- Upright pivot of the front caster on a 3 kg floor robot. It stays fixed in the caster's fork and turns freely in the chassis.
- Datum: the chassis's lower face at the socket; z up, mm.
- Chassis socket: plastic, z 0 to 21, bore 5.25 at the top widening to 5.6 at the bottom, with coned mouths.
- Fork: plastic, blind bore of 4.92 from z −3.4 down to −8.7, wider above that.
- A circuit board lies at z 25.5.
- Worst load: 23 N horizontally at z −21, when the robot pushes against a sill.
- The user pulls the caster out from below by hand, with about 40 N, and presses it back in. It must not drop out when the robot is lifted.
- 50,000 a year.

A 5 mm stem runs in the socket with 0.25 mm of play at its tight end. At the chassis face it bends with 23 × 21 = 483 N mm, which gives 39 MPa on a 5 mm round, so plain low-carbon steel is ample.

For removal by hand I use an open wire ring, 5.6 mm over 0.5 mm wire, in a groove at the socket's top end. The groove is 4.1 mm across, so the ring can close to 5.1 mm and pass the 5.25 mm bore. The socket's cones squeeze it in both directions. The groove is 0.7 mm wide, and lies at the end that carries no bending.

The stem is 32.4 mm long. Its chamfered top stands 2.9 mm above the socket, clear of the board. The lower end is knurled and pressed into the fork. Cold heading wastes almost no steel; groove and knurl are rolled afterwards, and zinc keeps off rust.

CAD program (build123d, mm):

```python
"""Caster stem. Knurled in the fork; a grip ring in its groove lets the caster be prised out from below. z = 0 is the groove's upper flank."""

from math import radians, tan
from build123d import *

CASTER_D = 20
CASTER_SOCKET = 52
STEM_D = 5
STEM_GROOVE = 4.1
GRIP_WIRE = 0.5


def outline(*corners):
    """A closed outline through (x, y) corners; (x, y, r) is a rounded corner."""
    face = Face(Wire.make_polygon([c[:2] for c in corners]))
    for x, y, r in (c for c in corners if len(c) > 2 and c[2]):
        face = face.fillet_2d(r, [face.vertices().sort_by_distance((x, y, 0))[0]])
    return face if face.normal_at().Z > 0 else -face


def peg(d, z0, z1, at=(0, 0), draft=0, on=Plane.XY):
    """A cylinder of diameter d at z0, or with draft a cone that narrows toward z1."""
    foot, h = Plane((*at, z0), z_dir=(0, 0, z1 - z0)), abs(z1 - z0)
    return on.location * (Solid.make_cone(d / 2, d / 2 - h * tan(radians(draft)), h, foot) if draft else Solid.make_cylinder(d / 2, h, foot))


def spun(*profile, at=(0, 0), arc=(-90, 270), on=Plane.XY):
    """An (r, z) profile revolved about the upright through at."""
    return on.location * Pos(*at) * Rot(0, 0, arc[0]) * Solid.revolve(Plane.XZ.location * outline(*profile), arc[1] - arc[0], Axis.Z)


def join(*solids):
    add(list(solids))


def remove(*solids):
    add(list(solids), mode=Mode.SUBTRACT)


STEM_L = CASTER_SOCKET - CASTER_D - 2
STEM_TIP = 2.4


def stem_profile():
    r = STEM_D / 2
    return (0, -STEM_L), (r - 0.4, -STEM_L), (r, 0.4 - STEM_L), (r, STEM_TIP - 0.9), (r - 0.5, STEM_TIP), (0, STEM_TIP)


with BuildPart() as part:
    join(spun(*stem_profile()))
    remove(peg(STEM_D + 1, 0, -GRIP_WIRE - 0.2) - peg(STEM_GROOVE, 1, -2))

result = part.part
```
